On the tail of a hollow motor shaft we need a small carrier for a magnetic encoder ring. It also supports a cable tube that runs through the shaft and turns a hundred times slower.

Heights are from the brake plate's back. The brake fills everything up to 13. The shaft's tail is Ø24 with two flats 22 apart, and ends at 18. The encoder ring is Ø44; it must sit at 23 and centres on a Ø40 edge, which it overlaps by 1.5 mm. The tube is Ø15 and runs in a 15 × 21 × 4 bearing that must end flush at 23.

The shaft turns at about 3,000 rpm. The carrier has to come off for service without a press. Three in each arm, 4,500 a year.

The ring's reading depends on how true it runs, so shaft bore, bearing seat and ring edge are turned as one piece, in 6061-T6.

The hub starts at 14, which leaves 1 mm to the brake. Its Ø24.04 bore slides over the shaft's tail until a 1 mm lip meets the shaft's end at 18. The other side of that lip stops the tube's bearing, so one small feature sets both heights. The lip's own bore clears the turning tube by 1.6 mm.

Outside, the body is Ø30 and widens to a Ø40 rim, 2 mm thick, on which the encoder ring is centred and seated at 23. The body's 3 mm wall has room for two M2 set screws, opposite each other. They bear on the shaft's flats, so they can't slip round and don't scar the round seat. Loosened, they let the hub slide off by hand.

The part in CadQuery (millimetres):

```python
"""Encoder hub large."""

import cadquery as cq

SLIP = 0.01
FIT = 0.02  # play on the radius at pilots and bonded seats
BRAKE_LENGTH = 13
SHAFT_TAIL = 18
ENCODER_Z = 23

bearing = (25, 37, 7)
tube = 15
magnet_r = (15.5, 22)
tail_r = bearing[0] / 2 - 0.5

seat, start, rim = tube / 2 + 3 + SLIP, BRAKE_LENGTH + 1, magnet_r[1]
profile = [
    (tail_r + FIT, start),
    (tail_r + 3, start),
    (tail_r + 3, ENCODER_Z - 2),
    (rim - 2, ENCODER_Z - 2),
    (rim - 2, ENCODER_Z),
    (seat, ENCODER_Z),
    (seat, SHAFT_TAIL + 1),
    (tube / 2 + 1.6, SHAFT_TAIL + 1),
    (tube / 2 + 1.6, SHAFT_TAIL),
    (tail_r + FIT, SHAFT_TAIL),
]

hub = (
    cq.Workplane("XZ")
    .polyline(profile)
    .close()
    .revolve(360, (0, 0, 0), (0, 1, 0))
    .faces("<Z or >Z")
    .edges()
    .chamfer(0.3)
)

# The encoder hub's set screws bear on the shaft's flats.
flat_screws = (
    cq.Workplane("XZ", origin=(0, 0, SHAFT_TAIL - 2))
    .circle(2 / 2)
    .extrude(tail_r + 4, both=True)
)

result = hub.cut(flat_screws)
```
